- Leads three cables over the head of a forklift's mast, from the fixed part to the carriage.
- Datum: the pulley's axis.
- Cables: 10 mm diameter, side by side at 10.5 mm pitch; least bend radius 75 mm at their centres.
- Pin: 24.8 mm diameter, fixed. Between arm and circlip there are 45 mm.
- A cross tie's rear edge is 69 mm behind the axis. The rear strands must hang clear behind it.
- Head plate: 110 mm above. A steel band stands 61 mm behind, from 67 mm above the axis upward.
- Cable speed 75 mm/s in lifting and up to 100 mm/s in lowering, load about 150 N, no lubrication.
- 200 a year.

The tie sets the size. A groove floor of 73 mm radius puts the rear strands 4 mm behind the tie's edge. The cables then bend at 78 mm, just above their limit.

The three cables take 31 mm, so the groove is 34 mm wide, with a 5 mm flange at each side. That makes 44 mm and leaves 1 mm of end play. The flanges reach a radius of 86 mm, 3 mm above the cables' backs, and still pass the band and the head plate.

Acetal runs dry on the steel pin, so the pulley needs no bearing. The 25 mm bore has 0.2 mm of play, and its pressure is only 150 / (25 x 43) = 0.14 MPa. The solid disc weighs about 1.1 kg.

At 200 a year I turn it from bar; a mould wouldn't pay. Chamfers ease the bore's mouths and the rims' outer edges. The rims' inner edges have a 1 mm radius, because the outer cables can rub against them, and a sharp edge would scrape their sheaths. The flanks stay straight up to 2 mm above the cables' backs.

The model, in OpenSCAD:

```openscad
// Cable pulley. Its axis is z here, with one side face on z = 0; on the mast the axis lies level.

$fn = 360;

PULLEY_R = 78;
PULLEY_W = 44;

tread = PULLEY_R - 5;

// Points of an arc about c, from angle a to angle b.
function arc(c, r, a, b, steps = 16) =
    [for (i = [0:steps]) c + r * [cos(a + (b - a) * i / steps), sin(a + (b - a) * i / steps)]];

rotate_extrude()
    polygon(concat(
        [[13, 0], [85, 0], [86, 1]],
        arc([85, 4], 1, 0, 90),  // the rims are rounded toward the cables
        [[tread, 5], [tread, PULLEY_W - 5]],
        arc([85, PULLEY_W - 4], 1, -90, 0),
        [[86, PULLEY_W - 1], [85, PULLEY_W], [13, PULLEY_W], [12.5, PULLEY_W - 0.5], [12.5, 0.5]]
    ));
```
